Design the upper hull half of a palm-sized quadcopter, 200,000 a year; x is left, y aft, z up from the floor, and it meets the lower half at z 17.8. At x ±23.5, y ±25.4 it closes four arm hinges: each 6 mm wide arm has a 3.35 mm bore up to z 20.75, swings in 120° from 34.5° to x, and passes on 2.1 mN·m from the rotor, while a 1.4 mm screw comes up the axis to z 19.6 through a lower post ending at z 16.6. It takes a 1.05 mm top panel with 1.5 mm studs at x 0, y -20, 1 and 22, helps two screws at y -27 to hold down a circuit board, its top at z 21.8, against 1.5 N from its contacts, stops a lens, its top at z 17, 2 mm behind the outer face of the lower half's nose, which slopes aft by 15° toward the floor, and clears a 22.4 mm wide battery up to z 19.2, and its two ribs at x ±7.8 up to z 20.4, at the tail.

Everything this shell touches can be reached from above or below, so I keep every feature in that direction. It is then a plain two-plate moulding in ABS, 0.9 mm thick, with no slides.

Each hinge gets a 12 mm lug with a half post hanging from it, 3.2 mm at the root and 3.1 mm at the tip. A 1.1 mm pilot hole leaves about 0.85 mm of wall round the screw, which reaches 3 mm into it. The same four screws therefore hold the hull together.

Two slender posts come down at x ±11.6, y 10.6 onto the board and hold its rear down against the contacts' push without more screws. A 1.2 mm rib at the nose stands behind the lens.

The panel lies in a recess. Under it the shell is open except for a narrow seat round the edge and cross bars at the three studs. Each bar has a 3.8 mm pad with a 1.8 mm hole, on which the stud can be headed.

The part in CadQuery (millimetres):

```python
"""Upper shell."""

import math
import cadquery as cq

WALL = 0.9
DRAFT = 1.0
RIB_DRAFT = 0.6
HINGE_X, HINGE_Y = 23.5, 25.4
ARM_ANGLE = 34.5
FOLD = 120
NOSE_Y, TAIL_Y = -37.4, 31.2
SEAM_Z = 17.8
BELT_LEAN = 5.5
LEDGE = 0.9
STATIONS = [
    (-38, 9.3, 11.5, (10.3, 18.6), (9.2, 19.9), (4.6, 21.6)),
    (-28, 11.6, 13.8, (12.5, 21.8), (11.1, 24.6), (6.5, 27.0)),
    (-18, 12.8, 15.7, (14.3, 23.4), (12.7, 28.1), (8.2, 30.2)),
    (-8, 13.3, 17.1, (15.6, 24.5), (13.6, 30.1), (9.5, 31.7)),
    (2, 13.5, 18.0, (16.4, 25.4), (14.2, 30.8), (10.5, 32.2)),
    (12, 13.5, 18.4, (16.8, 25.9), (14.3, 30.6), (11.1, 32.1)),
    (22, 13.3, 18.4, (16.7, 25.6), (14.1, 29.5), (11.5, 31.4)),
    (32, 12.8, 18.1, (16.2, 24.5), (13.7, 27.3), (11.6, 30.0)),
]
LEDGE_NOSE = [(-38, 20.9), (-36.2, 21.1)]
LEDGE_RUN = [(-31.4, 22.3), (-23, 22.7), (-10, 24.4), (0, 25.5), (12, 26.4)]
LEDGE_TAIL = [(16.5, 22.2), (20, 22.2), (27.5, 26.3), (30.1, 27.3)]
RIM_Z = 29.3
MOUTH_W, MOUTH_TOP = 17.0, 26.0
NOSE_CORNER, TAIL_CORNER = (5.6, NOSE_Y, SEAM_Z), (14.9, TAIL_Y, SEAM_Z)
CHEEK_BEARING, HAUNCH_BEARING = -52, 18
NOSE_LEAN = 15
BROW = ((5.0, -36.1, 21.0), -90, 28)
RIM_CHAMFER = ((11.3, TAIL_Y, RIM_Z), 0, 50)
BELT_FACETS = [(NOSE_CORNER, -90, 3), (NOSE_CORNER, CHEEK_BEARING, 3), (TAIL_CORNER, HAUNCH_BEARING, 10), (TAIL_CORNER, 90, DRAFT), RIM_CHAMFER]
CANOPY_FACETS = [BROW, (BROW[0], CHEEK_BEARING, 22), ((5.0, -36.6, SEAM_Z), -90, 0), ((5.0, -36.9, SEAM_Z), CHEEK_BEARING, 0), ((14.1, TAIL_Y, SEAM_Z), HAUNCH_BEARING, 10), ((0, 30.6, SEAM_Z), 90, DRAFT), ((0, 23.2, 31.4), 90, 71)]
LENS_WALL = 1.1
KEEPER_W, KEEPER_Y, KEEPER_Z = 1.2, (-35.4, -33.5), (23.0, 16.0)
PANEL_FRONT = [(4.9, -36.4)]
PANEL_EDGE = [(5.2, -34.6), *((x, y) for y, *_, (x, _) in STATIONS[1:-2]), (11.5, 23.2)]
PANEL_REAR = [(10.7, 29.2), (10.1, 29.9)]
PANEL_TAIL = [(20, 11.5, 32.4), (32, 11.5, 28.2)]  # y, x and z of the rear facet's edge
PANEL_FOOT_Z = 21.3
CROWN_R = 180
PANEL_T, PANEL_GAP = 1.05, 0.2
SEAT_W, SEAT_GAP, SEAT_ENDS = 0.8, 0.05, (-33.0, 29.4)
STAKES = [(-20, 27.4), (1, 30.2), (22, 29.5)]  # y, and z of the head's seat
STAKE_D = 1.5
STAKE_PAD_D = 3.8
STAKE_BAR = 1.6
LUG_R, NECK_W, NECK_L = 6.0, 9.6, 16.0
LUG_TOP = 21.8
LUG_EDGE = 0.3
POST_D = 3.2
POST_SPLIT_Z = 16.6
PILOT_D = 1.1
BEAM_W = 6.0
CASE_W = 22.4
CASE_SPLIT = 18.3
CASE_TOP = CASE_SPLIT + WALL
BAY_PLAY = 0.2
BAY_X, BAY_TOP = CASE_W / 2 + BAY_PLAY, CASE_TOP + BAY_PLAY
BOARD_T, BOARD_Z = 0.8, 21.0
HOLDER_X, HOLDER_Y, HOLDER_D, HOLDER_ROOT = 11.6, 10.6, 1.5, 30.9


def polar(r, angle):
    return r * math.cos(math.radians(angle)), r * math.sin(math.radians(angle))


def both_sides(half):
    """A closed outline from its +x half."""
    return [*half, *((-x, v) for x, v in reversed(half))]


def inset(half, by):
    """The +x half of a convex section, listed from the bottom up, moved inward."""
    ring, out = [cq.Vector(*p) for p in both_sides(half)], []
    for k in range(len(half)):
        a, b = ((q - p).normalized() for p, q in ((ring[k - 1], ring[k]), (ring[k], ring[k + 1])))
        p = ring[k] + cq.Vector(-a.y - b.y, a.x + b.x) * (by / (1 + a.dot(b)))
        out.append((p.x, p.y))
    return out


def hull(sections):
    """A smooth loft along y through (y, half section)."""
    wires = [cq.Wire.makePolygon([(x, y, z) for x, z in both_sides(half)], close=True) for y, half in sections]
    return cq.Workplane(obj=cq.Solid.makeLoft(wires))


def trim(solid, origin, normal):
    """Cuts off all that lies beyond a plane."""
    return solid.cut(cq.Workplane(cq.Plane(origin, normal=normal)).rect(200, 200).extrude(100))


def faceted(solid, facets, by=0.0):
    """Cuts each facet, and its mirror image, off the solid, `by` further in."""
    for (x, y, z), bearing, rise in facets:
        nx, ny = polar(math.cos(math.radians(rise)), bearing)
        for side in (1, -1) if abs(bearing) != 90 else (1,):
            normal = cq.Vector(side * nx, ny, math.sin(math.radians(rise)))
            solid = trim(solid, cq.Vector(side * x, y, z) - normal * by, normal)
    return solid


def pin(d, z0, z1, at=(0, 0), draft=RIB_DRAFT):
    """A round boss or core pin of diameter d at z0, which narrows toward z1."""
    base, way, h = cq.Vector(*at, z0), cq.Vector(0, 0, z1 - z0), abs(z1 - z0)
    if draft:
        return cq.Solid.makeCone(d / 2, d / 2 - h * math.tan(math.radians(draft)), h, base, way)
    return cq.Solid.makeCylinder(d / 2, h, base, way)


def rib(x0, x1, y0, y1, z0, z1, draft=RIB_DRAFT):
    """A block with that outline at z0, which narrows toward z1."""
    lean = abs(z1 - z0) * math.tan(math.radians(draft))
    rims = [
        cq.Wire.makePolygon([(x0 + e, y0 + e, z), (x1 - e, y0 + e, z), (x1 - e, y1 - e, z), (x0 + e, y1 - e, z)], close=True)
        for z, e in ((z0, 0), (z1, lean))
    ]
    return cq.Workplane(obj=cq.Solid.makeLoft(rims, True))


def at_hinges(solid):
    """Four copies of what is drawn about one hinge, the open arm along +x and the fold toward +y."""
    front = solid.rotate((0, 0, 0), (0, 0, 1), -ARM_ANGLE).translate((HINGE_X, -HINGE_Y, 0))
    return front.mirror("XZ", union=True).mirror("YZ", union=True)


def deck(by=0.0):
    """All that lies under the crowned top, `by` below it."""
    def crown(y, x, z, slope):
        half = 20
        top = z + x * x / (2 * CROWN_R) - by * math.hypot(1, slope)
        edge = top - half * half / (2 * CROWN_R)
        arc = cq.Edge.makeThreePointArc(cq.Vector(half, y, edge), cq.Vector(0, y, top), cq.Vector(-half, y, edge))
        box = cq.Wire.makePolygon([(-half, y, edge), (-half, y, 12), (half, y, 12), (half, y, edge)])
        return cq.Wire.assembleEdges([arc, *box.Edges()])

    rows = [(y, *edge) for y, *_, edge in STATIONS]
    near = [(rows[max(k - 1, 0)], rows[min(k + 1, len(rows) - 1)]) for k in range(len(rows))]
    top = cq.Solid.makeLoft([crown(*row, (b[2] - a[2]) / (b[0] - a[0])) for row, (a, b) in zip(rows, near)])
    (y0, x, z0), (y1, _, z1) = PANEL_TAIL
    slope = (z1 - z0) / (y1 - y0)
    tail = cq.Solid.makeLoft([crown(y, x, z0 + slope * (y - y0), slope) for y in (-45, y1 + 2)], True)
    return faceted(cq.Workplane(obj=top).intersect(cq.Workplane(obj=tail)), [BROW], by)


def panel_plan(grow=0.0):
    """The panel's outline as an upright prism."""
    front, edge = ([(x + grow, y) for x, y in part] for part in (PANEL_FRONT, PANEL_EDGE))
    rear = [(x + grow, y + grow) for x, y in PANEL_REAR]
    far_edge = [(-x, y) for x, y in reversed(edge)]
    return (
        cq.Workplane("XY", origin=(0, 0, PANEL_FOOT_Z - grow / 2))
        .spline(edge)
        .polyline([edge[-1], *both_sides(rear), far_edge[0]])
        .spline(far_edge)
        .polyline([far_edge[-1], *reversed(both_sides(front)), edge[0]])
        .wire()
        .extrude(14)
    )


def canopy(by=0.0):
    sections = []
    for y, _, seam, knee, (sx, sz), (px, pz) in STATIONS:
        ridge = (px - 1.5, pz + 1.5 * (pz - sz) / (sx - px))
        sections.append((y, inset([(seam - LEDGE + 0.25, 14), knee, (sx, sz), ridge], by * 1.03)))
    return faceted(hull(sections), CANOPY_FACETS, by)


def belt(by=0.0):
    lean = lambda z: (z - SEAM_Z) * math.tan(math.radians(BELT_LEAN)) + by * 1.02
    flanks = hull([(y, [(seam - lean(z), z) for z in (14, 31)]) for y, _, seam, *_ in STATIONS])
    nose, run, tail = ([(y, z - by * 1.1) for y, z in part] for part in (LEDGE_NOSE, LEDGE_RUN, LEDGE_TAIL))
    run[-1], tail[0] = ((y - by * 0.4, z) for y, z in (run[-1], tail[0]))
    rim = [(34, tail[-1][1])] if by else [(tail[-1][0], RIM_Z), (34, RIM_Z - 0.4)]
    side = (
        cq.Workplane("YZ")
        .polyline([(nose[0][0], 15), *nose, run[0]])
        .spline(run)
        .polyline([run[-1], *tail, *rim, (34, 15), (nose[0][0], 15)])
        .wire()
        .extrude(25, both=True)
    )
    return faceted(flanks, BELT_FACETS, by).intersect(side)


def lug(by=0.0):
    """Half of a fork, from the seam to its flat face: a round end on a straight neck."""
    r, w, end = LUG_R - by, NECK_W / 2 - by, -NECK_L - by
    root = -math.sqrt(r * r - w * w)
    half = (
        cq.Workplane("XY", origin=(0, 0, SEAM_Z - by))
        .moveTo(end, -w)
        .lineTo(root, -w)
        .threePointArc((r, 0), (root, w))
        .lineTo(end, w)
        .close()
        .extrude(LUG_TOP - SEAM_Z, taper=RIB_DRAFT)
    )
    return half if by else half.faces(">Z").edges().fillet(LUG_EDGE)


def arm_sweep():
    """The gap in a fork's skirt; its two ends stop the open and the folded arm."""
    rims = []
    for z in (LUG_TOP - WALL, SEAM_Z - 1):
        half = BEAM_W / 2 + (LUG_TOP - z) * math.tan(math.radians(RIB_DRAFT))
        fx, fy = polar(half, FOLD + 90)
        dx, dy = polar(7.5, FOLD)
        corners = [(0, -half), (8, -half), (8, 8), (fx + dx, fy + dy), (fx, fy)]
        rims.append(cq.Wire.makePolygon([(*p, z) for p in corners], close=True))
    return cq.Workplane(obj=cq.Solid.makeLoft(rims, True))


def upper_room(by=WALL):
    return (
        canopy(by)
        .intersect(deck(by))
        .cut(panel_plan(PANEL_GAP + by).cut(deck(by + PANEL_T + SEAT_GAP)))
        .union(belt(by))
        .union(at_hinges(lug(by)))
    )


def seat_windows():
    """Openings under the panel, between the bars that take its stakes."""
    ends, edge = sorted([*SEAT_ENDS, *(y for y, _ in STAKES)]), PANEL_EDGE + PANEL_REAR
    edge_at = lambda y: next(xa + (xb - xa) * (y - ya) / (yb - ya) for (xa, ya), (xb, yb) in zip(edge, edge[1:]) if y <= yb) - SEAT_W
    spans = [(a + STAKE_BAR / 2, b - STAKE_BAR / 2) for a, b in zip(ends, ends[1:])]
    windows = cq.Workplane("XY", origin=(0, 0, 22))
    for a, b in spans:
        windows = windows.polyline(both_sides([(edge_at(a), a), (edge_at(b), b)])).close()
    return windows.extrude(12)


def bay_mouth(z0, z1, half=BAY_X):
    return rib(-half, half, TAIL_Y - 3, TAIL_Y + 1, z0, z1, -RIB_DRAFT)


def post(root_z):
    """One half of a pivot post, with a lead-in at its end."""
    return cq.Workplane(obj=pin(POST_D, root_z, POST_SPLIT_Z)).faces("<Z").edges().chamfer(0.25)


shell = (
    trim(canopy(), (0, 0, SEAM_Z), (0, 0, -1))
    .union(trim(belt(), (0, 0, SEAM_Z), (0, 0, -1)))
    .union(at_hinges(lug()))
    .cut(upper_room())
    .cut(at_hinges(arm_sweep()))
)

# the tail's wall guides the battery at both sides, and is open between them
shell = shell.cut(bay_mouth(BAY_TOP, SEAM_Z - 1)).cut(bay_mouth(MOUTH_TOP, SEAM_Z - 1, MOUTH_W / 2))

# a rib that wedges the lens against the nose, and two posts that hold the flight board down against its contacts
inward = cq.Vector(0, *polar(1, NOSE_LEAN))
lens_back = cq.Vector(0, NOSE_Y, SEAM_Z) + inward * (WALL + LENS_WALL + 0.02)
shell = shell.union(trim(rib(-KEEPER_W / 2, KEEPER_W / 2, *KEEPER_Y, *KEEPER_Z), lens_back, inward * -1))
for side in (1, -1):
    shell = shell.union(cq.Workplane(obj=pin(HOLDER_D, HOLDER_ROOT, BOARD_Z + BOARD_T, (side * HOLDER_X, HOLDER_Y))))

# the panel's seat, and the pads on which its stakes are headed
shell = shell.cut(seat_windows())
for y, z in STAKES:
    shell = shell.union(cq.Workplane(obj=pin(STAKE_PAD_D, z + 1.7, z, (0, y), 0)))
shell = shell.cut(panel_plan(PANEL_GAP).cut(deck(PANEL_T + SEAT_GAP)))
for y, z in STAKES:
    shell = shell.cut(cq.Workplane(obj=pin(STAKE_D + 0.3, z - 1, z + 4, (0, y), 0)))

# the upper ends of the pivot posts, which enter the arms' bores and take the screws
pilot = cq.Workplane(obj=pin(PILOT_D, POST_SPLIT_Z, LUG_TOP - WALL, draft=0))
shell = shell.union(at_hinges(post(LUG_TOP - WALL + 0.2).cut(pilot)))

result = shell
```
